Between a gearbox shaft and the wheel of a classroom robot car sits this hub; 10,000 a year are needed. Taking its inner end as zero, a 9 mm bearing nose ends 0.5 mm inboard of it, and the acetal shaft, 5.4 mm with flats 3.7 mm apart at the datum, drafted 0.6° a side toward its outer end and with a 1.3 mm pilot hole in that end, reaches 8 mm outward. The wheel's flat web lies at 13.7 mm, with a central spigot 5 mm across and 1.4 mm long pointing inward and four 3.3 mm holes on a 25.5 mm circle, two of which take 2.9 mm tapping screws that enter 9.3 mm; inside the wheel there is room 52 mm across. Pupils hold the wheel still, which puts 0.1 N·m through the hub, and staff change wheels often.

Wheels are changed often, so the hub stays on the shaft and the wheel comes off it. The hub is moulded in ABS.

A socket with two flats, 0.1 mm over the shaft's size and 8 mm deep, takes the torque. At 0.1 N·m the flats see about 2.5 MPa on average, well within ABS. A 2 mm floor closes the socket, and a small screw through it into the shaft's end keeps the hub on.

The recess outside that floor is 5.1 mm wide and 3.7 mm deep. It hides the screw's head and also centres the wheel's spigot. The wheel seats on a flange 23 mm across and 2.2 mm thick, widened toward two posts 25.5 mm apart. The posts are 10 mm long with 2.3 mm pilots, so the wheel screws enter over 9 mm deep, which spares the plastic thread in repeated changes. Barrel and posts are drafted.

The model, in FreeCAD:

```python
"""Wheel hub."""

import math

import FreeCAD as App
import Part
from FreeCAD import Vector

DRAFT = 1
RIB_DRAFT = 0.6
LEAD_IN = 0.3
HUB_SCREW_HOLE = 2
WHEEL_SCREW_PILOT = 2.3
RIM_W = 19
RIM_Z = 17.5
WEB_T = 2.5
WEB_SUNK = 2.8
BOLT_CIRCLE = 25.5
SPIGOT_D = 5
WEB_BACK = RIM_W - WEB_SUNK - WEB_T
HUB_Z, HUB_D, HUB_SOCKET, HUB_FLOOR, HUB_FIT = 17.5, 9.4, 8, 2, 0.1
HUB_FLANGE_D, HUB_FLANGE_T, HUB_POST_D, HUB_POST_L = 23, 2.2, 6.2, 10
HUB_L = RIM_Z + WEB_BACK - HUB_Z
SHAFT_D = 5.4
SHAFT_FLATS = 3.7


def lean(height, angle=DRAFT):
    return height * math.tan(math.radians(angle))


def core_pin(diameter, depth):
    """A moulded hole from z = 0 upward: `diameter` halfway, and drafted toward its mouth."""
    more = lean(depth / 2, RIB_DRAFT)
    return Part.makeCone(diameter / 2 + more, diameter / 2 - more, depth)


def double_flat(depth, play=0.0):
    """The 5.4 x 3.7 shaft end of hobby gear motors."""
    less = lean(depth, RIB_DRAFT)
    r = (SHAFT_D + play) / 2
    y = (SHAFT_FLATS + play) / 2
    # The cone's seam is turned to the side that the flats cut away
    cone = Part.makeCone(r, r - less, depth).rotated(Vector(0, 0, 0), Vector(0, 0, 1), 90)
    flats = Part.makePolygon([
        Vector(-SHAFT_D, -y, 0),
        Vector(-SHAFT_D, y, 0),
        Vector(-SHAFT_D, y - less, depth),
        Vector(-SHAFT_D, less - y, depth),
        Vector(-SHAFT_D, -y, 0),
    ])
    return cone.common(Part.Face(flats).extrude(Vector(2 * SHAFT_D, 0, 0)))


def slot(length, width, z):
    """A slot face along x, with `length` between the centres of its ends."""
    x, r = length / 2, width / 2
    return Part.Face(Part.Wire([
        Part.LineSegment(Vector(-x, -r, z), Vector(x, -r, z)).toShape(),
        Part.Arc(Vector(x, -r, z), Vector(x + r, 0, z), Vector(x, r, z)).toShape(),
        Part.LineSegment(Vector(x, r, z), Vector(-x, r, z)).toShape(),
        Part.Arc(Vector(-x, r, z), Vector(-x - r, 0, z), Vector(-x, -r, z)).toShape(),
    ]))


def make_wheel_hub():
    back = HUB_L - HUB_FLANGE_T
    flange = Part.makeCylinder(HUB_FLANGE_D / 2, HUB_FLANGE_T, Vector(0, 0, back))
    ears = slot(BOLT_CIRCLE, HUB_POST_D + 1, back).extrude(Vector(0, 0, HUB_FLANGE_T))
    boss = Part.makeCone(HUB_D / 2, HUB_D / 2 + lean(back), back)
    posts = []
    pilots = []
    for x in (BOLT_CIRCLE / 2, -BOLT_CIRCLE / 2):
        foot = Vector(x, 0, HUB_L - HUB_POST_L)
        posts.append(Part.makeCone(HUB_POST_D / 2, HUB_POST_D / 2 + lean(HUB_POST_L), HUB_POST_L, foot))
        pilots.append(core_pin(WHEEL_SCREW_PILOT, HUB_POST_L).translated(foot))
    hub = flange.multiFuse([ears, boss] + posts).removeSplitter()
    for pilot in pilots:
        hub = hub.cut(pilot)
    hub = hub.cut(double_flat(HUB_SOCKET, HUB_FIT))

    # Lead-in around the socket's mouth; the boss's own rim is much longer
    mouth = [e for e in hub.Edges if e.BoundBox.ZMax < 0.01 and e.Length < SHAFT_D]
    hub = hub.makeChamfer(LEAD_IN, mouth)

    hub = hub.cut(Part.makeCylinder(HUB_SCREW_HOLE / 2, HUB_L))
    spigot = core_pin(SPIGOT_D + HUB_FIT, HUB_L - HUB_SOCKET - HUB_FLOOR)
    spigot = spigot.rotated(Vector(0, 0, 0), Vector(1, 0, 0), 180).translated(Vector(0, 0, HUB_L))
    return hub.cut(spigot)


result = make_wheel_hub()
Part.show(result)
```
